A folding drone arm is locked by a hand lever that lies along its tube. We need a catch that keeps the shut lever from shaking open, even if the lock has lost its preload, and that a gloved thumb can release with less than 15 N. Four go on each craft, so 20,000 a year.

The tube is 36 mm across, with a 1.5 mm wall. Measure outward from its axis, and along it from the end of the shut lever. Under the lever, 9.3 mm back from that end, the tube has a 4.1 mm hole for a rivet. The lever's back is 36 mm from the axis at that end. The lever is a hollow channel, about 14 mm wide inside and open toward the tube, with some 12 mm free above a radius of 21.5 mm. A 3 mm wall closes its end and has a notch 13 mm wide, whose floor must come to rest at 21.5 mm from the axis. Beyond the lever's end the tube is free for 25 mm, up to a hose band. Vibration, mud, spray and thousands of operations.

Holding and letting go can both come from one springy leg, so the catch is a single moulding in unfilled PA6, which bends repeatedly where a filled grade would crack.

The foot is hollowed to the tube, 11.6 mm wide, and lies inside the lever. It is bonded and takes one rivet through a drilled hole. Its top is at 21.5 mm, so it is also the lever's rest.

The leg stands 0.4 mm past the lever's end, 12 mm wide and 1.6 mm thick. A barb 1.7 mm deep reaches 1.3 mm over the lever's back with 0.2 mm of play, and its sloping top lets the lever push past. The leg ends 6 mm beyond the barb's holding face, where the thumb pushes it.

Over a free length of about 14.8 mm, bending by 1.7 mm strains the root 1.5 × 1.6 × 1.7 / 14.8² = 1.9 %, which damp nylon stands. At 1,500 MPa the thumb needs about 6 N. A small bevel relieves the corner between leg and foot.

CAD program (CadQuery, mm):

```python
"""Lever catch. A springy leg on the tube: its barb snaps over the lever's tip, and a thumb pushes it along the tube, away from the lever, to free the lever.

The tube's axis is x, and -y points outward. The shut lever's end lies at x = 119.3; LEVER_TIP is that corner before the lever's draft, which takes 0.3 off.
"""

import math
import cadquery as cq

TUBE_D = 36
LEVER_PIN = cq.Vector(19, -31)
PAWL_RIVET = 110
RIVET_SEAT = 21.5
LEVER_LENGTH = 100
LEVER_SHUT = 4
LEVER_BACK = 12
shut = math.radians(LEVER_SHUT)
LEVER_TIP = LEVER_PIN + cq.Vector(
    LEVER_LENGTH * math.cos(shut) + LEVER_BACK * math.sin(shut),
    LEVER_LENGTH * math.sin(shut) - LEVER_BACK * math.cos(shut),
)


def tan(degrees):
    return math.tan(math.radians(degrees))


PAWL_X = LEVER_TIP.x + 0.1
PAWL_T = 1.6
PAWL_HALF = 6
PAWL_BARB = 1.7
PAWL_HOLE_D = 4.1

face, back, root, hook = PAWL_X, PAWL_X + PAWL_T, -RIVET_SEAT, LEVER_TIP.y - 0.3
leg = [(back, -15), (face - 0.8, -15), (face - 0.8, root), (face, root - 0.8), (face, hook), (face - PAWL_BARB, hook), (face - PAWL_BARB, hook - 0.6), (face, hook - 4),
       (face, hook - 6), (back, hook - 6)]
catch = cq.Workplane("XY").polyline(leg).close().extrude(PAWL_HALF, both=True)

# The riveted foot narrows away from the leg
foot_length = face - (PAWL_RIVET - 6)
inset = (PAWL_RIVET - face) * tan(0.6) + 0.04
end_inset = inset + foot_length * tan(0.6)
width, height = -15 - root, 2 * (PAWL_HALF - 0.2)
foot = (
    cq.Workplane("YZ", origin=(face, (root - 15) / 2, 0))
    .rect(width - 2 * inset, height - 2 * inset)
    .workplane(offset=-foot_length)
    .rect(width - 2 * end_inset, height - 2 * end_inset)
    .loft(ruled=True)
)

# The tube's seat, drafted under the foot and straight through the leg
seat_r = (TUBE_D + 0.05) / 2
seat = (
    cq.Workplane("XY")
    .polyline([(face - 20, 0), (face + 5, 0), (face + 5, seat_r), (face, seat_r), (face - 20, seat_r + 20 * tan(0.6))])
    .close()
    .revolve(360, (0, 0, 0), (1, 0, 0))
)

rivet_hole = cq.Workplane("XZ").center(PAWL_RIVET, 0).circle(PAWL_HOLE_D / 2).extrude(RIVET_SEAT + 1)

result = catch.union(foot).cut(seat).cut(rivet_hole)
```
